- Left half of the front casing of a rehabilitation trainer; it covers mains and 24 V electronics.
- Datum: x rearward from the main pivot, z above the floor, y out from the middle.
- Outer side plane: y = 167 at z = 25, leaning inward 4°.
- M5 nuts in the frame, whose face lies 3 mm behind that plane, at (x,z) = (−450,190), (−264,77), (80,57).
- Top: a separate cover is bonded on along a plane through (105,90) that rises forward at 21.5°.
- Middle: meets the right half with a 0.5 mm gap.
- Rear: a side skirt begins at a leaning edge, from (117,25) up to (106,90).
- A removable panel, with corners (−120,25), (66,25), (57,90), (−120,158), must have its opening here.
- Floor clearance 25 mm; nothing ahead of x = −620.
- Knocks from shoes, daily wiping. 200 a year.

A large, thin cover at 200 a year suits vacuum forming: one simple tool, then a router for the edges. The walls are 3 mm ABS in V0 grade, since mains parts lie behind them. A 3 mm sheet can't give that: clamped 50 mm outside the tool, it grows from about 0.41 to 0.69 m² and is left with 1.8 mm on average. So the sheet starts at 5 mm, which leaves 2.9 mm, and is blown up before the tool rises, so that it thins evenly. The wall at the side and the front corner is still to be measured on the first piece.

The shell is drawn sideways from the machine's middle, about 165 mm deep. Its walls have 3° of draft to leave the tool. The front side corner is rounded at 120 mm, because a sharp one at this depth would thin the sheet just where shoes hit it. A 500 mm radius leads the nose from its foremost line, at x = −612, back toward the top.

Hem, panel opening and rear edge are routed after forming, with 11 mm inner corners for the cutter. The opening leaves 1 to 3.5 mm round the panel, and the rear edge 2 mm to the skirt. Three 5.5 mm holes take the M5 screws. The top is left open, where the bonded cover closes and stiffens it.

The part in build123d (millimetres):

```python
"""Left nose shell, drawn with its top cut level: the origin is at x = 105, z = 90 in the machine's middle, x runs rearward along the cut, z square to it, and the left side lies at -y."""

from functools import cache
from math import atan2, cos, radians, sin, tan
from build123d import *

LEFT, RIGHT = SIDES = (-1, 1)
CLEAR = {3: 3.4, 4: 4.5, 5: 5.5, 6: 6.6, 8: 9, 10: 11, 12: 13}
WALL = 3
SEAM = 0.5
HEM_Z, HEM_Y, SIDE_LEAN = 25, 167, 4  # lower edge and lean of the base's sides
VALLEY = (105, 90)
BAND_SLOPE = 21.5
NOSE = [(-612, -5), (160, -5), (160, 95), (-526, 364), (-612, 146, 500)]
NOSE_ROUND = 120
PANEL = [(-120, HEM_Z), (66, HEM_Z), (57, 90, 6), (-120, 158, 10)]
NOSE_END = 116
NOSE_SCREWS = [(-450, 190), (-264, 77), (80, 57)]
INLET_AT = (-400, 72)


def pitched(at, angle=0, y=0):
    """A frame at (x, z), turned about y: its top goes to the rear."""
    return Location((at[0], y, at[1]), (0, angle, 0))


def across(at, y, side=LEFT, turn=0):
    """A frame at (x, z) whose z points to that side of the machine."""
    return Location(Plane((at[0], y, at[1]), x_dir=(1, 0, 0), z_dir=(0, side, 0))) * Rot(0, 0, turn)


def on_side(at, side, depth=0):
    """A frame on the base's leaning side, z outward."""
    y = HEM_Y - (at[1] - HEM_Z) * tan(radians(SIDE_LEAN))
    return Location(Plane((at[0], side * y, at[1]), x_dir=(1, 0, 0), z_dir=(0, side * cos(radians(SIDE_LEAN)), sin(radians(SIDE_LEAN))))) * Pos(0, 0, -depth)


def oblong(x0, x1, y0, y1, r=0):
    return [(x0, y0, r), (x1, y0, r), (x1, y1, r), (x0, y1, r)]


def outline(corners, insets=None, wall=0):
    """A face with rounded corners. insets move the side after each corner in; wall is the part of them that all sides share."""
    count = len(corners)
    insets = insets or [0] * count
    points = [Vector(*c[:2]) for c in corners]
    hand = 1 if sum(points[k - 1].cross(points[k]).Z for k in range(count)) > 0 else -1
    ways = [(points[(k + 1) % count] - points[k]).normalized() for k in range(count)]
    bends = []
    for k, corner in enumerate(corners):
        a, b = ways[k - 1], ways[k]
        turn = atan2(a.cross(b).Z, a.dot(b))
        tip = points[k] + (b * insets[k - 1] - a * insets[k]) * (hand / sin(turn))
        r = corner[2] - min(insets[k - 1], insets[k], key=lambda inset: abs(inset - wall)) * (1 if turn * hand > 0 else -1) if any(corner[2:]) else 0
        reach = r * tan(abs(turn) / 2)
        bends.append((tip - a * reach, tip + (b - a).normalized() * (r / cos(turn / 2) - r), tip + b * reach))
    edges = []
    for before, bend in zip(bends[-1:] + bends, bends):
        if (bend[0] - before[2]).length > 1e-6:
            edges.append(Edge.make_line(before[2], bend[0]))
        if (bend[2] - bend[0]).length > 1e-6:
            edges.append(Edge.make_three_point_arc(*bend))
    face = Face(Wire(edges))
    return face if face.normal_at().Z > 0 else -face


def bores(places, d, depth):
    """Round holes that go down the z of each place."""
    with Locations(*places):
        Cylinder(d / 2, depth, align=HANGING, mode=Mode.SUBTRACT)


def mound(corners, draft, top, edge, wall=0, below=15, rounded=None):
    """A drafted body on an outline at z = 0, up to a height or a plane, with its top edge rounded. With wall: the room inside it."""
    drafts = draft if isinstance(draft, list) else [draft] * len(corners)
    top = (top if isinstance(top, Plane) else Plane.XY.offset(top)).offset(-wall)
    high = max(top.z_dir.dot(top.origin - Vector(*c[:2])) / top.z_dir.Z for c in corners) + 1
    with BuildPart() as body:
        loft([outline(corners, [z * tan(radians(a)) + wall / cos(radians(a)) for a in drafts], wall).moved(Pos(0, 0, z)) for z in (-below, high)], ruled=True)
        split(bisect_by=top, keep=Keep.BOTTOM)
        rim = [e for e in body.edges() if all(abs(top.to_local_coords(e @ t).Z) < 1e-3 for t in (0, 0.5, 1))]
        fillet(list(filter(rounded, rim)), edge - wall)
    return body.part


def handed(side):
    """Turns the left-hand piece being built into the right-hand one."""
    if side == RIGHT:
        mirror(about=Plane.XZ, mode=Mode.REPLACE)


HANGING = (Align.CENTER, Align.CENTER, Align.MAX)
ORIGIN = (0, 0)
BAND_FRAME = pitched(VALLEY, BAND_SLOPE)
INTO_BAND = BAND_FRAME.inverse()


@cache
def nose_body(wall):
    side = Plane(across(ORIGIN, 0).inverse() * on_side((0, HEM_Z), LEFT))
    return mound(NOSE, 3, side, NOSE_ROUND, wall, rounded=lambda e: (e @ 0.5).X < -500).moved(INTO_BAND * across(ORIGIN, 0))


def nose_offcuts(side):
    """Below the hem, behind the rear edge and round the access panel; on the right also the mains inlet's window."""
    (x0, _), (x1, _), rear, front = PANEL
    hem = [(-640, HEM_Z, 11), (x0 - 1, HEM_Z), (front[0] - 1, front[1] + 2, 11), (rear[0] + 2, rear[1] + 3, 11), (x1 + 2, HEM_Z), (NOSE_END - 1, HEM_Z), (VALLEY[0] - 8, 132, 11), (190, 132, 11), (190, -30, 11), (-640, -30, 11)]
    inlet = oblong(INLET_AT[0] - 32, INLET_AT[0] + 32, INLET_AT[1] - 22, INLET_AT[1] + 22, 11)
    return [outline(hem)] + [outline(inlet)] * (side == RIGHT)


side = LEFT

with BuildPart() as shell:
    add(nose_body(0))
    add(nose_body(WALL), mode=Mode.SUBTRACT)
    split(bisect_by=Plane.XY, keep=Keep.BOTTOM)
    split(bisect_by=Plane.XZ.offset(SEAM / 2))
    for offcut in nose_offcuts(side):
        extrude(offcut.moved(INTO_BAND * across(ORIGIN, 0)), 200, mode=Mode.SUBTRACT)
    bores([INTO_BAND * on_side(p, LEFT, -1) for p in NOSE_SCREWS], CLEAR[5], WALL + 2)
    handed(side)

result = shell.part
```
